The gripper of a sack manipulator hangs from the tip of a hollow boom by a rod end. Wanted is the cross pin that carries it.

The boom is 44.45 mm wide outside, with 4 mm side walls and a 16 mm hole through both. Between the walls sit the rod end's ball, 16 mm bore and 21 mm wide, and a loose spacer on each side of it. Together they fill the space.

- Gripper and sack weigh 85 kg. They may be jerked to twice that.
- All swinging should happen in the rod end's ball, and none in the boom's thin walls.
- The pin goes in from one side and must come out for service with hand tools.
- An M12 washer and lock nut are available.
- Dusty, sometimes damp air; 200 pins a year.

To keep the walls from wearing, the pin has to stand still in them. So it works as a clamp: head on one wall, nut on the other, with spacers and ball squeezed between. For that the 16 mm shank stops 1 mm inside the far face. The washer then bears on the wall and not on the shoulder, while the shank still sits in both walls.

An undercut, 9.4 mm in diameter, ends the M12 thread before the shoulder, so the thread needs no run-out there.

At twice the weight, 1.67 kN in the middle of a 40 mm span bends the shank with about 42 MPa, which C45 carries easily. The diameter comes from the rod end. It is turned from 23.8 mm hexagon bar, which supplies the spanner flats. The shank is 0.04 mm under size for a sliding fit, and zinc plating lets it come out again.

CAD program (build123d, mm):

```python
"""Hanger pin."""

from math import radians, tan
from build123d import *

LEAD_IN = 0.5
RELIEF = {6: (4.4, 2.5), 8: (6, 2.5), 12: (9.4, 4.15), 16: (13, 4.15)}  # undercut behind a thread: diameter to DIN 76, width
HANGER_D = 16
PIN_PLAY = 0.04
BOOM_W = 44.45
HANGER_PIN = (HANGER_D, BOOM_W, 12, 21, 23.812, 9, 1)


def half_section(*points):
    """A turned piece's half section, as (radius, z)."""
    with BuildSketch(Plane.XZ) as section:
        Polygon(*points, align=None)
    return section.sketch


def pin(d, grip, thread, thread_l, flats, head, short):
    """Shoulder pin turned from hexagon bar; the thread ends in an undercut, so the nut can run right up to the shoulder.
    Where the shank is short, the nut clamps the stack; else it seats on the shoulder and leaves the joint free."""
    r, shoulder, tip = (d - PIN_PLAY) / 2, short - grip, -grip - thread_l
    neck, start = RELIEF[thread][0] / 2, shoulder - RELIEF[thread][1]
    with BuildPart() as bolt:
        with BuildSketch():
            RegularPolygon(flats / 2, 6, major_radius=False)
        extrude(amount=head)
        revolve(half_section((0.47 * flats, head), (0.6 * flats, head), (0.6 * flats, head - 0.13 * flats * tan(radians(30)))), Axis.Z, mode=Mode.SUBTRACT)
        revolve(half_section((0, 0), (0, tip), (thread / 2 - 1.2, tip), (thread / 2, tip + 1.2), (thread / 2, start), (neck, start), (neck, shoulder),
                             (r - LEAD_IN, shoulder), (r, shoulder + LEAD_IN), (r, 0)), Axis.Z)
    return bolt.part


result = pin(*HANGER_PIN)
```
